Grip on carpet decides how hard a small soccer robot can push, and its two tyres provide it.

- Rim: 42 mm across and 14 wide. Round its middle runs a bead 0.6 high, 3 wide at its foot and 1.8 at its top.
- Rolling diameter: 50 mm, which sets the robot's height and speed.
- The tyre goes on by hand and stays on without glue, though the robot often turns on the spot.
- Room, from the wheel's middle plane and centre: a gearbox 8 mm to the inside, and a sliding plate 26.8 mm above the axle.
- Load: 1.4 N in play, and 33.5 N when a pupil leans on the robot's middle.
- It must climb an 11 degree carpet ramp, which takes a friction of about 0.33.
- 4,000 a year.

Natural rubber grips carpet well and stretches easily over a rim, so the tyre is pressed and cured from it in a shut mould.

Its bore is 41 mm, 1 mm less than the rim. That 2.4% stretch holds it on, and a groove inside takes the rim's bead, so that it can't creep sideways as the robot turns. The groove is 0.1 deeper than the bead and 0.2 wider at its mouth.

The tyre is 14 wide, like the rim, and stays clear of the gearbox. The outside is 49.1 mm as moulded, with edges rounded by 1.5, because the stretch pushes it out on the rim. Rubber keeps its volume, and the stretch narrows the tyre by about 1%, so the outside becomes √(42² + 1.01 × (49.1² − 41²)) = 50.0 mm, the rolling diameter asked for. Moulded at 50, it would grow to about 50.9: the axle would sit about 0.45 too high and the robot would run 1.8% fast.

For bite in the pile, each side of the tread has 30 cross grooves, 1.6 wide and 0.8 deep. The two rows are staggered by half a pitch, so one side's ribs pass the other's gaps. A smooth band, 2 wide, runs between them and gives the mould a clean line to part on.

The model, in FreeCAD:

```python
"""Tyre."""

import FreeCAD as App
import Part
from FreeCAD import Vector

TYRE_D = 49.1  # as moulded; the stretch makes it 50 on the rim
TYRE_W = 14
RIM_D = 42
RIM_BEAD = 0.6
RIM_BEAD_W = 3
TYRE_STRETCH, TREADS, TREAD_W, TREAD_DEPTH = 1, 30, 1.6, 0.8

seat, half = (RIM_D - TYRE_STRETCH) / 2, TYRE_W / 2
side = [(TYRE_D / 2, half), (seat, half), (seat, RIM_BEAD_W / 2 + 0.1), (seat + RIM_BEAD + 0.1, RIM_BEAD_W / 2 - RIM_BEAD)]
points = [Vector(r, 0, z) for r, z in side] + [Vector(r, 0, -z) for r, z in reversed(side)]
section = Part.Face(Part.makePolygon(points + points[:1]))
tyre = section.revolve(Vector(0, 0, 0), Vector(0, 0, 1), 360)
rims = [e for e in tyre.Edges if isinstance(e.Curve, Part.Circle) and abs(e.Curve.Radius - TYRE_D / 2) < 1e-4]
tyre = tyre.makeFillet(1.5, rims)

grooves = []
for way in (1, -1):  # two staggered rows of grooves beside a smooth band
    bottom = 1 if way > 0 else -1 - half
    groove = Part.makeBox(2 * TREAD_DEPTH, TREAD_W, half, Vector(TYRE_D / 2 - TREAD_DEPTH, -TREAD_W / 2, bottom))
    for i in range(TREADS):
        angle = (2 + way) * 90 / TREADS + i * 360 / TREADS
        grooves.append(groove.rotated(Vector(0, 0, 0), Vector(0, 0, 1), angle))

result = tyre.cut(grooves)
Part.show(result)
```
